A lifting column consists of a square inner tube sliding in an outer one. This part guides the inner tube's foot.

- Fixed to the outside of the inner tube, whose aluminium wall is 4 mm thick or more there and may be drilled. Nothing may stand more than 1 mm inside it.
- Gap between the tubes: 3 mm nominal. A shim of 0.1 to 1 mm, normally 0.5 mm, goes behind each guide at assembly to leave 0.05 mm of play.
- Its middle lies 32 mm from the middle of the tube's face. The opposite track is flat up to 44.5 mm.
- Height available: 39 mm from the tube's foot. There its top edge meets the outer tube's own guides, which stops the lift 3 mm past its travel. The drive's peak of 4.8 kN then rests on the column's seven lower guides together.
- Worst load: 5 kN on one guide, standing still. Travel: 300 mm at 5 mm/s, greased.
- It must be fitted from outside, without access to the tube's inside.
- 168 a year.

The gap leaves no room for a screw head, so the pad carries its own fastening: two pegs on its back, 28 mm apart, pressed into 6 mm holes in the tube. At 6.06 mm they hold by interference. They are 4.5 mm long, which is the thinnest wall plus normal shim; with the thinnest shim they stand at most 0.4 mm inside.

The plate is 2.45 mm thick, so with a 0.5 mm shim it leaves 0.05 mm of the 3 mm gap. Its width of 24 mm puts the outer edge at 44 mm, still on the flat track. With a length of 38 mm and a 0.6 mm lead-in all round, the face bears on about 834 mm²: 5,000 / 834 = 6 MPa, which acetal takes at rest.

The pad begins 1 mm above the tube's foot, which puts its top edge at the 39 mm where the lift must stop. Seven pads have fourteen pegs of 28.3 mm² there: 4,800 / (14 × 28.3) = 12 MPa in shear, which acetal takes too.

At 168 a year I mill pad and pegs from one block, and cut the sliding face last in soft jaws.

CAD program (FreeCAD, mm):

```python
"""Lower pad. x runs up the tube and z into it. The origin lies on the pad's back, midway between the pegs, 20 above the tube's foot."""

import FreeCAD as App
import Part
from FreeCAD import Vector

LEAD_IN = 0.4
TUBE_WALL = 4
PAD_W = 24
PAD_T = 2.45
PAD_LEAD_IN = 0.6
PEG_D = 6
PEG_PITCH = 28
PEG_PRESS = 0.06
SHIM_T = 0.5  # as drawn; cut from 0.1 to 1 thick, and picked for 0.05 of play where the two tubes are tightest
PEG_L = SHIM_T + TUBE_WALL
LOWER_PAD = (-19, 19)

ends = LOWER_PAD

pad = Part.makeBox(ends[1] - ends[0], PAD_W, PAD_T, Vector(ends[0], -PAD_W / 2, -PAD_T))
pad = pad.makeFillet(3, [e for e in pad.Edges if e.BoundBox.ZLength > PAD_T / 2])
pad = pad.makeChamfer(PAD_LEAD_IN, [e for e in pad.Edges if abs(e.CenterOfMass.z + PAD_T) < 1e-4])

pegs = [
    Part.makeCylinder((PEG_D + PEG_PRESS) / 2, PEG_L, Vector(x, 0, 0))
    for x in (-PEG_PITCH / 2, PEG_PITCH / 2)
]
pad = pad.multiFuse(pegs).removeSplitter()
pad = pad.makeChamfer(LEAD_IN, [e for e in pad.Edges if abs(e.CenterOfMass.z - PEG_L) < 1e-4])

result = pad
Part.show(result)
```
